Needed: the wheel body between a toy rover's axle and its soft tyre, 600,000 a year. Zero is the wheel's inner face, which runs 0.2 mm from the leg; distances run away from the leg.

- The axle ends in a 4.6 mm shoulder at 0. From there a peg for a 3.8 mm bore runs outward, with crush ribs up to 4.05 mm across as far as 7.4 mm. Its end is split, and the 0.35 mm barbs seat at 12.55 mm.
- The tyre is 14 mm wide, from 1.6 to 15.6 mm, 20 mm outside, with a bore that narrows from 15.8 mm at the end near the leg to 15.5 mm at the outer end. It must not creep toward the leg.
- The wheel carries 12.5 N across the axle at mid tyre.
- Tyre and axle are both pushed on by hand.

A solid wheel would sink and cost resin, so this is an open cup with a central boss. It is injection moulded in ABS, stiff enough to keep its shape under the stretched tyre.

The drum is 16.2 mm across at the flange, which stretches the 15.8 mm bore there by 2.5 %; both narrow outward alike. It ends 0.2 mm short of the tyre, so only the tyre touches things. A flange 18.3 mm across and 1.6 mm thick keeps the tyre off the leg, yet stays below the 20 mm tread.

The boss ends at 12.4 mm, which gives the barbs 0.15 mm to spring out behind it. Its bore is narrowest, 3.8 mm, at 5.4 mm from the inner face, where the crush ribs grip, and opens both ways from there. A pin from each mould half can therefore form it. Drum and boss walls are 1.0 to 1.4 mm. The mould parts at the flange, so no line crosses the tyre's seat.

CAD program (build123d, mm):

```python
"""Rim. z runs away from the leg; the wheel's inner face, the brief's zero, lies at z = 11.6."""

from math import radians, tan
from build123d import *

draft = 0.6
gap = 0.2  # between leg and wheel, and from the drum's end to the tyre's
cap_t = 1.6
carrier_top = 11.4
peg_d = 3.8
peg_top = 24
rim_start = carrier_top + gap
flange_d = 18.3
drum_d = 16.2
tyre_w = 14
tyre_start = rim_start + cap_t
waist_z = 17


def across(axis, at):
    """The sketch plane square to an axis: (y, z) across x, (x, z) across y, (x, y) across z."""
    return {"x": Plane.YZ.offset(at), "y": Plane.XZ.offset(-at), "z": Plane.XY.offset(at)}[axis]


def along(axis, sign=1):
    return Vector(*(sign * (name == axis) for name in "xyz"))


def outline(points, radius=0):
    with BuildSketch() as sketch:
        Polygon(*points, align=None)
        if radius:
            fillet(sketch.vertices(), radius)
    return sketch.sketch


def lean(depth):
    """How far a drafted wall leans over that depth."""
    return depth * tan(radians(draft))


def turn(profile, axis, at=(0, 0), mode=Mode.ADD):
    """Revolves (radius, position) points about a line along an axis."""
    origin = across(axis, 0).from_local_coords(at)
    seam = (along("xyz"[("xyz".index(axis) + 1) % 3]) * 2 + along("xyz"[("xyz".index(axis) + 2) % 3])).normalized()
    plane = Plane(origin, x_dir=seam, z_dir=seam.cross(along(axis)))
    revolve(plane * (outline(profile) if isinstance(profile, list) else profile), Axis(origin, along(axis)), mode=mode)


end, r, b = tyre_start + tyre_w - gap, drum_d / 2, peg_d / 2
with BuildPart() as rim:
    flange = [(b + 0.3, rim_start), (flange_d / 2 - 0.4, rim_start), (flange_d / 2, rim_start + 0.4), (flange_d / 2, tyre_start)]
    drum = [(r, tyre_start), (r - lean(tyre_w - 0.6), end - 0.4), (r - 0.5, end), (r - 1.1, end), (r - 1.3, tyre_start)]
    boss = [(b + 1.4, tyre_start), (b + 1.2, peg_top), (b + lean(peg_top - waist_z), peg_top), (b, waist_z), (b + lean(waist_z - rim_start), rim_start + 0.5)]
    turn([*flange, *drum, *boss], "z")

result = rim.part
```
